In the two outer poles of a circuit breaker, a pin joins the crank on the pole shaft to the moulded link that moves the contacts. The crank is 5 thick and sits in the middle of the link's fork. The fork measures 11.8 over its outer faces. In each of its cheeks sits a hardened steel bush, 3 long and 12 in outside diameter, flush with the outer face. Crank and bushes have bores of 8.

The link pushes with 5.8 kN at the peak of a short circuit; this is an estimate, to be tested. Link and crank turn against each other at every operation, 12,500 times in all, with grease. The pin is fitted when shaft and link already lie in the moulded case, which must not be hammered on. Two pins a breaker make 8,000 a year.

Riveting would mean hammering inside the moulded case, so the pin has a head at one end and a groove for a spring clip at the other. It slides in by hand.

The load decides the material. Each bush passes on 2.9 kN, 3.15 mm beside the force from its half of the crank. That bends the 7.94 mm body with 9.1 N m, or 9100 / 49 = 186 MPa, close to the yield point of mild steel. Tempered 42CrMo4 leaves ample margin and wears less in the bores. The pin is turned complete from bar.

The body is 0.06 mm under the bores, so it turns freely. Head and groove are 12 mm apart, which gives the fork of 11.8 a play of 0.2. The head is 11 mm across and 1.5 thick: larger than the bore, but within the bush, so that it rubs on steel and not on the moulding. The groove is 6 mm in diameter and 0.75 wide, and a collar of 1.8 beyond it backs the clip.

The part in FreeCAD (millimetres):

```python
"""Crank pin."""

import FreeCAD as App
import Part
from FreeCAD import Vector

run = 0.06
slip = 0.2  # play of moulded and cut fits
pin_d = 8
pin_head, clip_groove, clip_collar = (11, 1.5), (6, 0.75), 1.8  # for a DIN 6799 clip of 6
link_nose = 5.9
crank_pin_face = link_nose + slip / 2


def stepped(*steps, start=0, edge=0.3):
    """The half section of a turned piece: steps (diameter, length) up the z axis. Its ends are broken."""
    points, z = [], start
    for d, length in steps:
        points += [(d / 2, z), (d / 2, z + length)]
        z += length

    bottom, top = points[0][0], points[-1][0]
    corners = [
        (0, start),
        (bottom - edge, start),
        (bottom, start + edge),
        *points[1:-1],
        (top, z - edge),
        (top - edge, z),
        (0, z),
        (0, start),
    ]
    return Part.Face(Part.makePolygon([Vector(x, 0, z) for x, z in corners]))


face = crank_pin_face

section = stepped(
    pin_head,
    (pin_d - run, 2 * face),
    clip_groove,
    (pin_d - run, clip_collar),
    start=-face - pin_head[1],
)
pin = section.revolve(Vector(0, 0, 0), Vector(0, 0, 1), 360)

result = pin
Part.show(result)
```
